This is the plate on which a robot's cast base stands, at the head of a welded pedestal. Datum is the robot's vertical axis at the plate's upper face.

- Above: four feet with M16 screws at ±148 mm both ways; the screws reach 18 mm below the face. Two 10 mm dowels at x = 182, y = ±132 are pressed 20 mm deep and locate the base.
- Below: a square column, 370 mm outside, walls 10 mm, welded on.
- Left: a 6 mm plate for a junction box is welded to the edge, at y = 210. It lies behind x = -55 and stands 80 mm above the face.
- Middle: wiring sags here, so keep at least 180 mm open.

The robot tips the joint with up to 1.5 kN m. The seat must be flat once all welding is done. Quantity: 1,500 a year.

Welding will pull any plate out of flat, so the accurate features come afterwards. The blank is flame-cut from 30 mm S235, welded to the column and to the junction box's plate, and then faced to 24.5 mm, tapped and reamed. A 25 mm blank would leave only 0.5 mm to face, and may be rolled thinner than 24.5 mm before welding has even pulled it. The mill must reach down past the junction box's plate, which stands 80 mm above the face, and run along it.

The dowels set the thickness: their holes are 20.5 mm deep and stay blind, with 4 mm left over the column's wall. The M16 threads run right through, so the screws' full 18 mm engages. Tipping loads two screws with 1,500/(2 × 0.331) = 2.3 kN each, taking the feet to pivot 183 mm from the axis.

The outline is 420 mm square, which puts the left edge at the junction box's plate and leaves a 25 mm ledge round the column for the fillet weld. A 200 mm hole clears the wiring. A sharp rim would chafe any wire that sags onto it, so the upper rim has a 1 mm chamfer. The long edges are chamfered 0.5 mm, because hands meet them.

The model, in OpenSCAD:

```openscad
// Pedestal top.

$fn = 96;
eps = 0.01;

LEAD_IN = 0.5;
EDGE_BREAK = 0.5;  // chamfer on the cut edges that a hand meets, where the piece is too big to be tumbled
TABLE_W = 420;
TABLE_T = 24.5;
TABLE_R = 3;
TABLE_HOLE = 200;
RIM_BREAK = 1;  // chamfer on the hole's upper rim, where the wiring sags
FOOT_HOLE = 148;
FOOT_TIP = 183;
FOOT_BOLT_D = 16;
NOTCH_W = 12;
NOTCH_Y = 132;
DOWEL_D = 10;
DOWEL_SUNK = 20;
BASE_DOWELS = [for (s = [1, -1]) [FOOT_TIP - (NOTCH_W - DOWEL_D) / 2, s * NOTCH_Y, 0]];

// A square plate with rounded corners, its top at z = 0, chamfered all round above and below.
module plate(w, t, r, edge) {
    hull() {
        translate([0, 0, -t])
            linear_extrude(t)
                offset(r = r - edge) square(w - 2 * r, center = true);
        translate([0, 0, edge - t])
            linear_extrude(t - 2 * edge)
                offset(r = r) square(w - 2 * r, center = true);
    }
}

// Cutter for a bore down from z = 0, with a 45 degree lead-in at its mouth.
module bore(d, depth, lead) {
    rotate_extrude()
        polygon([
            [0, eps],
            [d / 2 + lead + eps, eps],
            [d / 2, -lead],
            [d / 2, -depth],
            [0, -depth]
        ]);
}

difference() {
    plate(TABLE_W, TABLE_T, TABLE_R, EDGE_BREAK);

    bore(TABLE_HOLE, TABLE_T + eps, RIM_BREAK, $fn = 360);

    // tapped holes for the foot's screws
    for (x = [-FOOT_HOLE, FOOT_HOLE], y = [-FOOT_HOLE, FOOT_HOLE])
        translate([x, y, -TABLE_T - eps])
            cylinder(d = FOOT_BOLT_D, h = TABLE_T + 2 * eps);

    for (p = BASE_DOWELS)
        translate(p) bore(DOWEL_D, DOWEL_SUNK + 0.5, LEAD_IN);
}
```
